Two diaphragms in a chemical pump must move as one over a 16 mm stroke at 306 cycles a minute, and the rod that joins them is to be designed for 500 pumps a year. Measured from its middle, the diaphragms' hub plates sit at ±42.2 mm, and each brings an M14 x 1.5 stud 22 mm long. The rod slides in a PTFE bush that is 19.92 mm in bore once fitted, and carries two slit PTFE rings, 20 x 17 mm and 2.9 mm wide, that hold back liquid between the chambers. At worst one diaphragm's full thrust passes through it, 0.41 MPa x 5750 mm² = 2.4 kN, or half of that at 100 °C, in acids that allow no metal.

The rod carries 2.4 kN of thrust in acid without metal. PTFE would creep under that, so I turn it from PCTFE, which is stiffer and also resists these acids.

It is 84.4 mm long, to fill the space between the hub plates, and 19.82 mm in diameter, which leaves 0.1 mm of play in the bush.

Each end is tapped M14 to a depth of 24.5 mm, so the 22 mm stud cannot bottom before its plate seats. The weakest section is the tapped length past the stud's tip: 2400 / (π/4 x (19.82² - 14²)) = 16 MPa cold.

The two ring grooves are 3 mm wide and 16.8 mm in diameter, 8 mm either side of the middle. The core holes stop 15 mm from the middle, so the grooves are cut into solid rod. Over a thread they would leave only 1.4 mm of wall.

The model, in FreeCAD:

```python
"""Shaft."""

import FreeCAD as App
import Part
from FreeCAD import Vector

BODY_W = 106
JOINT = BODY_W / 2
M14 = (14, 1.5)
TAP_PAST = 2.5
DRILL_PAST = 5
WEB = 0.8
INNER_T = 10
SHAFT_STUD = 22
SHAFT_D = 20
RUN = 0.1
PRESS = 0.08
SHAFT_RING_AT, SHAFT_RING_W, SHAFT_RING_BORE = 8, 3, 17
SHOULDER = JOINT - WEB - INNER_T


def groove(d, to, middle, width):
    """A ring that cuts a groove from diameter d down to another."""
    base = Vector(0, 0, middle - width / 2)
    return Part.makeCylinder(d / 2 + 1, width, base).cut(Part.makeCylinder(to / 2, width, base))


d = SHAFT_D - PRESS - RUN  # the bush closes in as it is pressed home
shaft = Part.makeCylinder(d / 2, 2 * SHOULDER, Vector(0, 0, -SHOULDER))
for s in (-1, 1):
    shaft = shaft.cut(groove(d, SHAFT_RING_BORE - 0.2, s * SHAFT_RING_AT, SHAFT_RING_W))
    end, inward = Vector(0, 0, s * SHOULDER), Vector(0, 0, -s)
    shaft = shaft.cut(Part.makeCylinder(M14[0] / 2, SHAFT_STUD + TAP_PAST, end, inward))
    shaft = shaft.cut(Part.makeCylinder((M14[0] - M14[1]) / 2, SHAFT_STUD + DRILL_PAST, end, inward))

result = shaft.removeSplitter()
Part.show(result)
```
